We need the upper shell of a micro servo: it mounts the servo, bears its output and covers the gears, which must stay visible. X is from the lead end, Z from the base.

- It sits on a 23 x 12.2 mm shell at Z 16.3, whose lips, 0.4 high and 6.4 wide, stand inside the end walls. Four 1 mm tapping screws, 1.45 in from the faces, reach Z 21.
- Mounting plate: top face at Z 16.3, two 2 mm screws 28 apart.
- Output, X 6: 9.25 mm wheel to Z 24.7, then a 4.9 journal. Its lug (radius 3.5 to 4.75, 34° wide, top Z 26.15) faces the lead end at mid-travel; stop it 100° each way.
- Pin, X 11.8: 1 mm, top Z 26.5. Its gear is 9.4 across to Z 20.45, then 3.9 to Z 24.8.
- Lower gears: a 9.75 mm wheel at X 6, to Z 17.95; a 9.7 mm wheel on the pin, to Z 16.85; the motor's 2.2 mm pinion at X 17.4, to Z 18.
- A horn turns at Z 27.9.

Stall: 0.245 N m, 40 N on the pin. 1,000,000 yearly.

Only the output's wheel and the narrow upper part of the pin's gear stand high, so a round tower with a lobe over the pin rises to Z 27.2; the shoulder stays at 22.8. That leaves 0.7 mm under the horn. Clear ABS, injection moulded with half a degree of draft, shows the gears.

A roof of 0.9 mm is too short a bearing. A ring beneath it, down to Z 24.8, makes the 4.96 mm bore bear over 2.2 mm and catches the wheel if the horn is pulled. Two 30° stops tie the ring to the tower's wall. The lug presses them with about 59 N on 1.56 mm², 38 MPa.

The lobe's top is filled to form the pin's socket: 40 N over 1.4 mm of a 1 mm pin is 29 MPa.

The ears are 2.4 mm thick, with 2.2 mm holes slotted to the ends. Pockets 1.2 mm deep thin them for even cooling. Corner posts hold 0.8 mm pilots, 5.4 mm deep, for the screws.

CAD program (build123d, mm):

```python
"""Top shell."""

from math import cos, radians, sin
from build123d import *

LENGTH, WIDTH, WALL, CORNER_R, EDGE_R = 23, 12.2, 1, 0.6, 0.3
ROOF_T = 0.9
DRAFT = 0.5
DECK_Z = 16.3
SHOULDER_Z = 22.8
TOWER_Z = 27.2
ROOF_Z = TOWER_Z - ROOF_T
OUTPUT_X = 6
GEAR_CENTRES = 5.8
PIN_X = OUTPUT_X + GEAR_CENTRES
TOWER_D, LOBE_D, TOWER_EDGE_R = 11.7, 5.8, 0.5
TOWER_ROOM_D, LOBE_ROOM_D = 9.8, 4.2
GATE_MARK_X, GATE_MARK_D, MARK_DEPTH = 18.6, 2.2, 0.15
LEAD_IN, FINE_LEAD_IN, TAPER = 0.2, 0.1, 0.05  # chamfers, and what short cones narrow by
EAR_SPAN, EAR_T, EAR_HOLE_PITCH, EAR_HOLE_D, EAR_SLOT, EAR_EDGE_R = 32.5, 2.4, 28, 2.2, 1.1, 0.2
EAR_POCKET, EAR_POCKET_DEPTH, EAR_POCKET_PITCH = (3.4, 3), 1.2, (27, 7.2)
EAR_MARK_D = 1.6
SCREW_INSET = 1.45
SCREW_HOLE_D, SCREW_PILOT_D, SCREW_PILOT_DEPTH, POST_R = 1.1, 0.8, 5.4, 1.4
SCREW_POINTS = [(x, s * (WIDTH / 2 - SCREW_INSET)) for x in (SCREW_INSET, LENGTH - SCREW_INSET) for s in (-1, 1)]
INSIDE_R = 0.25
JOURNAL_PLAY = 0.06
PIN_PLAY = 0.02
END_PLAY, OUTPUT_LIFT = 0.05, 0.1  # at each end of a gear; and what a pull on the horn lifts the output
FIRST_FACE, SECOND_FACE, THIRD_FACE, OUTPUT_FACE = 0.8, 0.75, 2.05, 4
FIRST_GAP, SECOND_GAP, THIRD_GAP = 0.35, 0.45, 0.25  # over each wheel
WELL_DEPTH = 0.4
PIN_SEAT_H = 0.1
PIN_SEAT_Z = DECK_Z - WELL_DEPTH + PIN_SEAT_H
FIRST_Z = PIN_SEAT_Z + END_PLAY
SECOND_Z = FIRST_Z + FIRST_FACE + FIRST_GAP
THIRD_Z = SECOND_Z + SECOND_FACE + SECOND_GAP
OUTPUT_Z = THIRD_Z + THIRD_FACE + THIRD_GAP
RING_Z = OUTPUT_Z + OUTPUT_FACE + OUTPUT_LIFT
THIRD_H = RING_Z - THIRD_Z
PIN_D = 1
PIN_L = 13
PIN_Z = 13.5
PIN_END_GAP = 0.1
PIN_SOCKET_R = 1.5
JOURNAL_D, RING_D = 4.9, 6.8
STOP_AT = 100
LUG_ANGLE = 34
STOP_ANGLE = 30
STOP_GAP = 0.1
UP = (Align.CENTER, Align.CENTER, Align.MIN)
DOWN = (Align.CENTER, Align.CENTER, Align.MAX)


def polar(r, angle):
    return r * cos(angle), r * sin(angle)


def drafted(sketch, height, end_r=0):
    """One outline drawn out along Z, up or down, narrowing by the draft as it goes; end_r rounds the far end's edge."""
    way = (0, 0, 1 if height > 0 else -1)
    with BuildPart() as prism:
        extrude(sketch, abs(height), dir=way)
        draft(prism.faces().filter_by(Plane.XY, reverse=True), Plane(sketch.faces()[0].center(), z_dir=way), DRAFT)
        if end_r:
            fillet(prism.faces().filter_by(Plane.XY).sort_by(Axis((0, 0, 0), way))[-1].edges(), end_r)
    return prism.part


def outline(z, length=LENGTH):
    """The case's outline at height z."""
    with BuildSketch(Plane.XY.offset(z)) as sketch:
        with Locations((LENGTH / 2, 0)):
            RectangleRounded(length, WIDTH, CORNER_R)
    return sketch.sketch


def corners(z, radius):
    """Four blocks that fill the case's corners, each rounded about its screw."""
    size = 6
    with BuildSketch(Plane.XY.offset(z)) as sketch:
        out = size / 2 - radius
        with Locations([(x + (out if x > LENGTH / 2 else -out), y + (out if y > 0 else -out)) for x, y in SCREW_POINTS]):
            RectangleRounded(size, size, radius)
    return sketch.sketch


def room(z, post_r=POST_R, wall=WALL):
    """The inside of a shell at height z, between its corner posts."""
    posts = corners(0, post_r)
    with BuildSketch(Plane.XY.offset(z)) as sketch:
        with Locations((LENGTH / 2, 0)):
            Rectangle(LENGTH - 2 * wall, WIDTH - 2 * wall)
        add(posts, mode=Mode.SUBTRACT)
    return sketch.sketch


def tower(z, tower_d, lobe_d):
    """The round over the output gear, with its lobe over the pin."""
    with BuildSketch(Plane.XY.offset(z)) as sketch:
        with Locations((OUTPUT_X, 0)):
            Circle(tower_d / 2)
        with Locations((PIN_X, 0)):
            Circle(lobe_d / 2)
        fillet([v for v in sketch.vertices() if abs(v.Y) > 0.1], EDGE_R)
    return sketch.sketch


def sector(plane, inner_r, outer_r, middle, span):
    """Part of a ring, span degrees wide about the direction middle."""
    a, b, c = (radians(middle + k * span / 2) for k in (-1, 0, 1))
    with BuildSketch(plane) as sketch:
        with BuildLine():
            ThreePointArc(polar(outer_r, a), polar(outer_r, b), polar(outer_r, c))
            Line(polar(outer_r, c), polar(inner_r, c))
            ThreePointArc(polar(inner_r, c), polar(inner_r, b), polar(inner_r, a))
            Line(polar(inner_r, a), polar(outer_r, a))
        make_face()
    return sketch.sketch


ceiling_z, pin_socket_z = SHOULDER_Z - WALL, THIRD_Z + THIRD_H + END_PLAY
with BuildPart() as shell:
    add(drafted(outline(DECK_Z), SHOULDER_Z - DECK_Z, EDGE_R))
    add(drafted(outline(DECK_Z, EAR_SPAN), EAR_T, EAR_EDGE_R))
    add(drafted(tower(ceiling_z, TOWER_D, LOBE_D), TOWER_Z - ceiling_z, TOWER_EDGE_R))
    add(drafted(room(DECK_Z), ceiling_z - DECK_Z), mode=Mode.SUBTRACT)
    add(drafted(tower(ceiling_z, TOWER_ROOM_D, LOBE_ROOM_D), ROOF_Z - ceiling_z, INSIDE_R), mode=Mode.SUBTRACT)
    # A ring under the roof lengthens the output's bearing and takes a pull on it; two stops for the lug tie it to the wall
    with Locations((OUTPUT_X, 0, RING_Z)):
        Cone(RING_D / 2 - TAPER, RING_D / 2, ROOF_Z - RING_Z, align=UP)
    stop_middle = 180 - STOP_AT - (LUG_ANGLE + STOP_ANGLE) / 2
    for side in (-1, 1):
        stop = sector(Plane((OUTPUT_X, 0, ROOF_Z)), (JOURNAL_D + RING_D) / 4, (TOWER_ROOM_D + WALL) / 2, side * stop_middle, STOP_ANGLE)
        add(drafted(stop, RING_Z + STOP_GAP - ROOF_Z))
    with Locations(Plane((OUTPUT_X, 0, RING_Z), z_dir=(0, 0, -1))):
        CounterSinkHole((JOURNAL_D + JOURNAL_PLAY) / 2, JOURNAL_D / 2 + LEAD_IN, TOWER_Z - RING_Z, 90)
    with BuildSketch(Plane.XY.offset(ROOF_Z)):
        with Locations((PIN_X, 0)):
            Circle((LOBE_ROOM_D + WALL / 2) / 2)
        with Locations((OUTPUT_X, 0)):
            Circle(GEAR_CENTRES - PIN_SOCKET_R, mode=Mode.SUBTRACT)
    extrude(amount=pin_socket_z - ROOF_Z, taper=DRAFT)
    with Locations(Plane((PIN_X, 0, pin_socket_z), z_dir=(0, 0, -1))):
        CounterSinkHole((PIN_D + PIN_PLAY) / 2, PIN_D / 2 + FINE_LEAD_IN, PIN_Z + PIN_L + PIN_END_GAP - pin_socket_z, 60)
    # The screws' pilots
    with Locations([Plane((x, y, DECK_Z), z_dir=(0, 0, -1)) for x, y in SCREW_POINTS]):
        CounterSinkHole(SCREW_PILOT_D / 2, SCREW_HOLE_D / 2, SCREW_PILOT_DEPTH, 60)
    # Slotted ear holes, with a pocket under each half of an ear
    with BuildSketch(Plane.XY.offset(DECK_Z + EAR_T)):
        with Locations((LENGTH / 2, 0)):
            with GridLocations(EAR_HOLE_PITCH, 0, 2, 1):
                Circle(EAR_HOLE_D / 2)
            with GridLocations(EAR_SPAN, 0, 2, 1):
                Rectangle(EAR_SPAN - EAR_HOLE_PITCH, EAR_SLOT)
    extrude(amount=-EAR_T, taper=DRAFT, mode=Mode.SUBTRACT)
    with BuildSketch(Plane.XY.offset(DECK_Z)):
        with Locations((LENGTH / 2, 0)), GridLocations(*EAR_POCKET_PITCH, 2, 2):
            RectangleRounded(*EAR_POCKET, EDGE_R)
    extrude(amount=EAR_POCKET_DEPTH, taper=2 * DRAFT, mode=Mode.SUBTRACT)
    with Locations((LENGTH / 2, 0, DECK_Z + EAR_T)), GridLocations(*EAR_POCKET_PITCH, 2, 2):
        Cone(EAR_MARK_D / 2 - MARK_DEPTH, EAR_MARK_D / 2, MARK_DEPTH, align=DOWN, mode=Mode.SUBTRACT)
    with Locations((GATE_MARK_X, 0, SHOULDER_Z)):
        Cone(GATE_MARK_D / 2 - MARK_DEPTH, GATE_MARK_D / 2, MARK_DEPTH, align=DOWN, mode=Mode.SUBTRACT)

result = shell.part
```
